- Side frame of a floor-standing hand reel, at the end away from the crank. It carries one shaft bush, the ends of five cross bars and a locking plunger.
- Datum: base plate top, under the axle, at the frame's inner face; x across, y outward, z up, in mm.
- Bush: 20.1 across, pressed into a seat of 20, at (0, 190).
- Round bars, one M6 each: (6, 410), (82.4, 107.6), (−82.4, 107.6).
- Flat bars, M5: (−80, 410), (−60, 410), (68.9, 280.2), (90.2, 258.9).
- Plunger: M12 thread, at (0, 94).
- Base: M6 threads at x = ±85, 21 outward from the frame's inner face.
- With 200 N on the crank's grip, the bush takes about 130 N. With the spool locked, the plunger takes about 190 N sideways, 20 mm inside the frame, and the bush up to about 280 N.
- Room: 280 wide, 500 high. Dry indoor use, carried by hand.
- One per reel, 60 reels a year.

All the interfaces lie in one upright plane, except the two base screws. A single bent sheet covers both: laser cut with every hole in it, then folded once. No welding is needed, and the holes keep their places to each other.

I take 3 mm aluminium 5052, which bends well at an inside radius of 3 mm. With the spool locked, the bush seat bears only 280 / (20 × 3) = 4.7 MPa. The plunger's 190 N, on its 20 mm lever, bends the sheet round its hole; that is to be tested. The five cross bars tie the sheet to the opposite frame.

The sheet is 210 mm wide, which leaves about 12 mm of metal outside the outermost bar hole, and 435 mm high. The 25 mm top corners are safe to carry against. The foot is 32 mm deep and points outward, so its screws can be reached with the spool in place. Screw holes are 6.6 and 5.5 mm; the plunger's is 12.4 mm.

The model, in OpenSCAD:

```openscad
// Brake cheek.

$fn = 96;
eps = 0.01;

CHEEK = 3;
CHEEK_WIDTH = 210;
CHEEK_HEIGHT = 435;
CHEEK_CORNER = 25;
CHEEK_SPAN = 108;
CHEEK_FOOT = 32;
CHEEK_BEND = 3;
CHEEK_SCREWS = [170, 150];
AXLE = 190;  // above the plate
BUSH_SEAT = 20;
SPOOL_D = 210;
// two bars and the brake's bar stand half a line's thickness off the rims, so that no slack turn gets over them
KEEPER_GAP = 1.5;
KEEPER_CLOCKS = [135, 225];
LOCK_AT = 96;
BRAKE_BAR = [50, 12];
BRAKE_BAR_SCREWS = 30;
BRAKE_CLOCK = 45;
BAR_AT = [-70, 410];
BAR_SCREWS = 20;
HANDLE_D = 20;
HANDLE_AT = [6, 410];  // over the middle of the weight, with 50 for the fingers all round

// clearance holes
CLEAR_5 = 5.5;
CLEAR_6 = 6.6;
CLEAR_12 = 12.4;

BRAKE_BAR_AT = SPOOL_D / 2 + KEEPER_GAP + BRAKE_BAR[1] / 2;
CHEEK_SCREW_AT = (CHEEK_SCREWS[1] - CHEEK_SPAN) / 2;  // from the cheek's inner face

// x and height of a place at a clock angle from the top, toward +x.
function round_axle(clock, radius, aside = 0) = [
    radius * sin(clock) + aside * cos(clock),
    AXLE + radius * cos(clock) - aside * sin(clock)
];

ROUND_BARS = [
    HANDLE_AT,
    for (clock = KEEPER_CLOCKS) round_axle(clock, (SPOOL_D + HANDLE_D) / 2 + KEEPER_GAP)
];
BAR_HOLES = [
    for (k = [-1, 1]) [BAR_AT[0] + k * BAR_SCREWS / 2, BAR_AT[1]],
    for (k = [-1, 1]) round_axle(BRAKE_CLOCK, BRAKE_BAR_AT, k * BRAKE_BAR_SCREWS / 2)
];

function arc(centre, r, from, to, steps = $fn / 4) = [
    for (i = [0 : steps])
        let (a = from + (to - from) * i / steps)
        centre + r * [cos(a), sin(a)]
];

module cheek_holes() {
    translate([0, AXLE]) circle(d = BUSH_SEAT);
    for (p = ROUND_BARS) translate(p) circle(d = CLEAR_6);
    for (p = BAR_HOLES) translate(p) circle(d = CLEAR_5);
    translate([0, AXLE - LOCK_AT]) circle(d = CLEAR_12);
}

// y across, height up
module section() {
    bend = CHEEK + CHEEK_BEND;
    polygon(concat(
        [[CHEEK_FOOT, 0], [CHEEK_FOOT, CHEEK]],
        arc([bend, bend], CHEEK_BEND, 270, 180),
        [[CHEEK, CHEEK_HEIGHT], [0, CHEEK_HEIGHT]],
        arc([bend, bend], bend, 180, 270)
    ));
}

// what rounding takes off the corners at [-x, y] and [x, y]
module corner_waste(x, y, r) {
    for (side = [0, 1])
        mirror([side, 0])
            translate([x - r, y - r])
                difference() {
                    square(r + eps);
                    circle(r);
                }
}

// through the upright, from a drawing of x and height
module through_upright() {
    translate([0, CHEEK + eps, 0])
        rotate([90, 0, 0])
            linear_extrude(CHEEK + 2 * eps)
                children();
}

// through the foot, from a drawing of x and y
module through_foot() {
    translate([0, 0, -eps])
        linear_extrude(CHEEK + 2 * eps)
            children();
}

difference() {
    translate([-CHEEK_WIDTH / 2, 0, 0])
        rotate([90, 0, 90])
            linear_extrude(CHEEK_WIDTH)
                section();

    through_upright() {
        corner_waste(CHEEK_WIDTH / 2, CHEEK_HEIGHT, CHEEK_CORNER);
        cheek_holes();
    }

    through_foot() {
        corner_waste(CHEEK_WIDTH / 2, CHEEK_FOOT, CHEEK);
        for (k = [-1, 1])
            translate([k * CHEEK_SCREWS[0] / 2, CHEEK_SCREW_AT])
                circle(d = CLEAR_6);
    }
}
```
